Under a drone's frame hangs a bay for the battery drawer. It also carries the computer and two sliding carriages.

Datum: centre of the frame plate's underside; u aft, v sideways, z up (mm).
- Plate: four M3 screws from above at u = ±41, v = ±23. Heads of other M3 screws stand up to 3 mm below it, at u = ±30, v = ±31; u = ±61.75 and ±92.25, v = ±15.25; u = ±64.7, v = ±41.4; and u = 82, v = ±37.
- Drawer: 72.4 wide, 65.7 high, 186.7 deep, floor at z = -72. It enters from aft. Its lid seats at u = 95, with M3 thumb screws at v = ±42, z = -37.5.
- Computer: M3 holes 79 x 36, centred at u = 10, z = -39.5, on the +v side.
- Carriages: slides 44 wide, 3 thick, top at z = -74.8. One enters from aft and stops at u = 26; the other enters from the front and stops at u = -24. Each has a sprung barb on its -v edge, 3 from its outer end.
- Carried at 3 g: packs 1.6 kg, package 0.5 kg, computer 0.15 kg, empty drawer with straps and plugs 0.12 kg, carriages with servo and cameras 0.11 kg.
- Three a year.

At 3 g the bay carries 2.48 kg x 29.4 = 73 N. With its own 0.2 kg the roof screws hold 79 N, on average 20 N each. Loads that small allow a light box, 190 x 78 x 71 mm with 2.5 mm walls, in PETG.

The roof alone is too thin for threaded inserts. Ribs 3.5 mm high run along and across it, meet the plate and take the inserts, and 1 mm of floor stays between each hole and the packs. The cross ribs also carry the side walls. The roof clears the screw heads under the plate by 0.5 mm.

Ears beside the mouth take the thumb screws, and bosses on one wall hold the computer 5 mm off. Below, two lipped rails serve both carriages, each with its own stop and a window for its barb.

The bay is printed standing on its front end, so walls and rails rise upright. That is why ribs, ears and bosses begin with slopes. The front end is an open lattice, and the walls are slotted.

The part in CadQuery (millimetres):

```python
"""Battery bay.

X is u and Y is v. Z is measured from the ground: the brief's datum, the plate's underside, lies at UNDER_Z = 197.5.
"""

import cadquery as cq
from math import radians, tan

ARM_Z = 215
INSERT_D = 4
INSERT_L = 5
SLIDE_PLAY = 0.3
PLATE_T, PLATE_GAP = 2.5, 30
FLOOR_Z = ARM_Z - PLATE_GAP / 2
UNDER_Z = FLOOR_Z - PLATE_T
BAY_HALF, BAY_W, BAY_Z, BAY_H, BAY_WALL, BAY_END = 95, 78, 123, 71, 2.5, 3
BAY_TOP = BAY_Z + BAY_H
BAY_WINDOW, BAR_W = (34, 60), 2.5
BAY_SLOT_Z, BAY_SLOT_U, BAY_SLOT_W, BAY_ROOF_SLOT_V = (133, 183), ((-88, -43), (-38, 38), (43, 88)), 4, 32
BAY_SCREW_U, BAY_SCREW_V, BAY_RIB_W, BAY_RIB_U, BAY_LEAD_IN = 41, 23, 8, 70, 1.2
ROOF_INSERT_L = 4  # short, so that a floor stays between the screw and the top pack
BAY_SCREWS = [(u * BAY_SCREW_U, v * BAY_SCREW_V) for u in (-1, 1) for v in (-1, 1)]
EAR_V, EAR_Z, EAR_D = 42, 160, 9
RAIL_FROM, RAIL_STOP_L, RAIL_WALL, RAIL_LIP, RAIL_LIP_T = -88, 3, 2.7, 3, 2.3
COMPUTER_AT, COMPUTER_HOLES, COMPUTER_BOSS = (10, 158), (79, 36), 5
SLIDE_W, SLIDE_T = 44, 3
SLIDE_Z = BAY_Z - SLIDE_PLAY
HOOK_U, RELEASE_ENDS, CAMERA_U, CAMERA_ENDS = 40, (52, -14), -61, (-22, 37)  # each slide's catch end and leading end
CATCH_PLAY = 0.3
BARB_AT = 3
BARB_L = 5
SIGNS = (1, -1)


def grid(size, at=(0, 0)):
    return [(at[0] + a * size[0] / 2, at[1] + b * size[1] / 2) for a in SIGNS for b in SIGNS]


def block(x, y, z):
    """A box between two values on each axis."""
    (x0, x1), (y0, y1), (z0, z1) = sorted(x), sorted(y), sorted(z)
    return cq.Workplane("XY", origin=(x0, y0, z0)).box(x1 - x0, y1 - y0, z1 - z0, centered=False)


def rod(d, start, way, length):
    return cq.Workplane(cq.Plane(origin=start, normal=way)).circle(d / 2).extrude(length)


def outline(points, plane="XY", origin=(0, 0, 0)):
    return cq.Workplane(plane, origin=origin).polyline(points).close()


COMPUTER_SCREWS = grid(COMPUTER_HOLES, COMPUTER_AT)
COMPUTER_V = BAY_W / 2 + COMPUTER_BOSS
GROOVE_V, LIP_Z = SLIDE_W / 2 + SLIDE_PLAY, SLIDE_Z - SLIDE_T
SLIDES = [(HOOK_U + RELEASE_ENDS[0], HOOK_U + RELEASE_ENDS[1], -1), (CAMERA_U + CAMERA_ENDS[0], CAMERA_U + CAMERA_ENDS[1], 1)]


def rib(u, half, v):
    """The section of a rib between the bay's roof and the plate, with 45 degree flanks."""
    foot = half + UNDER_Z - BAY_TOP
    return outline([(u - foot, BAY_TOP), (u + foot, BAY_TOP), (u + half, UNDER_Z), (u - half, UNDER_Z)], "XZ", (0, v, 0))


half, mid, rail_z = BAY_W / 2, BAY_Z + BAY_H / 2, LIP_Z - RAIL_LIP_T
bay = block((-BAY_HALF, BAY_HALF), (-half, half), (BAY_Z, BAY_TOP))
for s in SIGNS:
    # two ribs along the roof, and two beams across it that carry the walls
    bay = bay.union(rib(0, BAY_RIB_U, s * BAY_SCREW_V).extrude(BAY_RIB_W / 2, both=True))
    bay = bay.union(rib(s * BAY_SCREW_U, BAY_RIB_W / 2, 0).extrude(half, both=True))
    ear = outline(
        [(BAY_HALF, s * (half - 1)), (BAY_HALF, s * (EAR_V + EAR_D / 2)), (BAY_HALF - 9, s * (EAR_V + EAR_D / 2)), (BAY_HALF - 19, s * (half - 1))],
        origin=(0, 0, EAR_Z),
    ).extrude(EAR_D / 2, both=True)
    bay = bay.union(ear).cut(rod(INSERT_D, (BAY_HALF, s * EAR_V, EAR_Z), (-1, 0, 0), INSERT_L + 1.5))
    # rails: a wall, a lip with a lead-in, and a stop for each carriage
    wall = outline(
        [(RAIL_FROM - 7, BAY_Z), (BAY_HALF, BAY_Z), (BAY_HALF, rail_z), (RAIL_FROM, rail_z)],
        "XZ",
        (0, s * (GROOVE_V + RAIL_WALL / 2), 0),
    ).extrude(RAIL_WALL / 2, both=True)
    lip = s * (SLIDE_W / 2 - RAIL_LIP)
    ledge = outline(
        [(RAIL_FROM, s * GROOVE_V), (RAIL_FROM + 5, lip), (BAY_HALF - 1, lip), (BAY_HALF, lip + s), (BAY_HALF, s * GROOVE_V)],
        origin=(0, 0, rail_z),
    ).extrude(RAIL_LIP_T)
    bay = bay.union(wall).union(ledge)
    for _, end, way in SLIDES:
        bay = bay.union(block((end, end + way * RAIL_STOP_L), (lip, s * GROOVE_V), (LIP_Z, BAY_Z)))
for start, _, way in SLIDES:
    bay = bay.cut(block((start + way * (BARB_AT - CATCH_PLAY), start + way * (BARB_AT + BARB_L + 1)), (-GROOVE_V, -GROOVE_V - RAIL_WALL), (LIP_Z, BAY_Z)))
for u, z in COMPUTER_SCREWS:
    boss = outline([(u - 10, half), (u + 4, half), (u + 4, COMPUTER_V), (u - 4, COMPUTER_V)], origin=(0, 0, z)).extrude(4, both=True)
    bay = bay.union(boss).cut(rod(INSERT_D, (u, COMPUTER_V, z), (0, -1, 0), INSERT_L + 1))
for u, v in BAY_SCREWS:
    bay = bay.cut(rod(INSERT_D, (u, v, UNDER_Z), (0, 0, -1), ROOF_INSERT_L + 1))
bay = bay.cut(block((BAY_END - BAY_HALF, BAY_HALF), (BAY_WALL - half, half - BAY_WALL), (BAY_Z + BAY_WALL, BAY_TOP - BAY_WALL)))
mouth = cq.selectors.BoxSelector(
    (BAY_HALF - 0.1, BAY_WALL - half - 0.1, BAY_Z + BAY_WALL - 0.1),
    (BAY_HALF + 0.1, half - BAY_WALL + 0.1, BAY_TOP - BAY_WALL + 0.1),
    boundingbox=True,
)
bay = bay.edges(mouth).chamfer(BAY_LEAD_IN)

end_plane = cq.Workplane("YZ", origin=(-BAY_HALF, 0, mid))
window = end_plane.rect(*BAY_WINDOW).extrude(BAY_END).edges("|X").fillet(3)
window = window.cut(end_plane.rect(BAR_W + 0.5, 9).extrude(BAY_END))
for a in SIGNS:
    for b in SIGNS:
        bar = (
            end_plane.transformed(offset=(a * 10, b * (4 + 10 * tan(radians(32))), 0), rotate=(0, 0, a * b * 32))
            .rect(24, BAR_W)
            .extrude(BAY_END)
        )
        window = window.cut(bar)
bay = bay.cut(window)

for start, end in BAY_SLOT_U:
    slots = (
        cq.Workplane("XZ")
        .pushPoints([((start + end) / 2, z) for z in BAY_SLOT_Z])
        .slot2D(end - start, BAY_SLOT_W)
        .extrude(half, both=True)
    )
    roof_slots = (
        cq.Workplane("XY", origin=(0, 0, BAY_TOP))
        .pushPoints([((start + end) / 2, s * BAY_ROOF_SLOT_V) for s in SIGNS])
        .slot2D(end - start, BAY_SLOT_W)
        .extrude(-BAY_WALL)
    )
    bay = bay.cut(slots).cut(roof_slots)

result = bay
```
